An optical encoder needs its glass disc shielded from dust and stray light, and its lamp held under the disc. Heights are from the carrier's floor, on which the piece stands; radii are from the shaft axis; mm.

- Disc: 30 across, underside at 9.7. Its hub is 12 across, widening to 16 at 8.2.
- Lamp: a can 4.7 across with a 5.4 flange, 0.3 thick, lens 4.3 above the flange's foot. It sits at radius 12.4, at 90°, shining up, lens 0.7 below the disc. Two legs, 2.54 apart and 4 long, point down; their wires leave outward at 90°.
- Posts: 5.4 across at the foot, tapered 1.3° a side, at radius 21, at 0°, 120° and 240°. They may centre and clock the piece. Two more stand at 30° and 143°.
- Screw washers nearby reach in to radius 18.5.
- Reader board: up to radius 16.7, at 12.5 to 13.5. A main board closes the top at 14.5.

The inside may reach 95 °C. 30,000 a year; our moulds have no slides.

It has to be opaque, stable at 95 °C and full of small features, so it is injection moulded in black PBT with 30% glass. The mould parts under the floor, and 1° of draft lets both halves open straight.

The wall's outer radius is 18.2 mm. That fits just inside the posts, which centre the ring, and clears the washers. A fork round the post at 0° sets its angle. Wall and floor are 1.2 mm where they meet, leaving room for the reader board; draft thins the wall to 0.9 mm at the rim and 1.0 mm at the foot.

The floor's underside is 5 mm up, which gives the lamp's legs and wires their space. A 5.1 mm notch in the wall lets the wires out. A tube with a 4.8 mm bore holds the can upright, and its flange stops against the floor, which puts the lens 0.7 mm under the disc. Adhesive keeps the lamp there, and fixes the ring to the carrier. The tube ends at 8.8 mm, 0.9 mm below the glass.

The hub turns in a 14 mm hole, 1 mm clear. The rim stops 0.3 mm under the main board.

The model, in CadQuery:

```python
"""Dust ring. Shields the disc between its floor and the main board, and holds the LED. The posts centre it, and a fork round one of them clocks it.
The carrier's floor is at z = 96.5 here: take that off z to get a height above the floor."""

from math import radians, tan
import cadquery as cq

ROOT_R = 0.5  # in the corners between wall and floor
BRACKET_DECK = 93.5  # underside of the carrier
CARRIER_T = 3
CARRIER_TOP = BRACKET_DECK + CARRIER_T
POST_R = 21
POST_D = 5.4
MAIN_BOARD_Z = 111
DUST_RING_R, DUST_WALL, DUST_FLOOR, DUST_BORE, MOULD_DRAFT = 18.2, 1.2, 101.5, 14, 1
DUST_TOP = MAIN_BOARD_Z - 0.3
OPTIC_R = 12.4  # the light passes the disc here, on +y
LED_D = 4.7
LED_LEG = 1.27
LED_TUBE_WALL, LED_TUBE_TOP = 1, 105.3

slope, floor = tan(radians(MOULD_DRAFT)), DUST_FLOOR + DUST_WALL
outer, inner = DUST_RING_R, DUST_RING_R - DUST_WALL
below, above = (DUST_FLOOR - CARRIER_TOP) * slope, (DUST_TOP - floor) * slope

notch = (
    cq.Workplane("XY", origin=(0, outer, CARRIER_TOP))
    .rect(4 * LED_LEG, 4 * DUST_WALL)
    .extrude(DUST_FLOOR - CARRIER_TOP, taper=MOULD_DRAFT)
)

fork = (
    cq.Workplane("XY", origin=(POST_R - 2, 0, DUST_FLOOR))
    .rect(5, POST_D + 2.6)
    .extrude(DUST_WALL)
    .edges("|Z")
    .fillet(0.6)
    .cut(
        cq.Workplane("XY", origin=(POST_R + 2, 0, DUST_FLOOR))
        .slot2D(4 + POST_D - 0.1, POST_D - 0.1)
        .extrude(DUST_WALL)
    )
)

led_tube = cq.Solid.makeCone(
    LED_D / 2 + LED_TUBE_WALL + 0.1, LED_D / 2 + LED_TUBE_WALL, LED_TUBE_TOP - floor, pnt=cq.Vector(0, OPTIC_R, floor)
)
led_bore = cq.Solid.makeCone(
    LED_D / 2 + 0.03, LED_D / 2 + 0.08, LED_TUBE_TOP - DUST_FLOOR, pnt=cq.Vector(0, OPTIC_R, DUST_FLOOR)
)

dust_ring = (
    cq.Workplane("XZ")
    .polyline([
        (DUST_BORE / 2, DUST_FLOOR), (inner, DUST_FLOOR), (inner + below, CARRIER_TOP), (outer - below, CARRIER_TOP), (outer, DUST_FLOOR), (outer, floor),
        (outer - above, DUST_TOP), (inner + above, DUST_TOP), (inner, floor), (DUST_BORE / 2, floor),
    ])
    .close()
    .revolve(360, (0, 0, 0), (0, 1, 0))
    .edges("%CIRCLE")
    .filter(lambda e: abs(e.radius() - inner) < 1e-4)
    .fillet(ROOT_R)
    .cut(notch)
    .union(fork)
    .union(cq.Workplane(obj=led_tube))
    .cut(cq.Workplane(obj=led_bore))
)

result = dust_ring
```
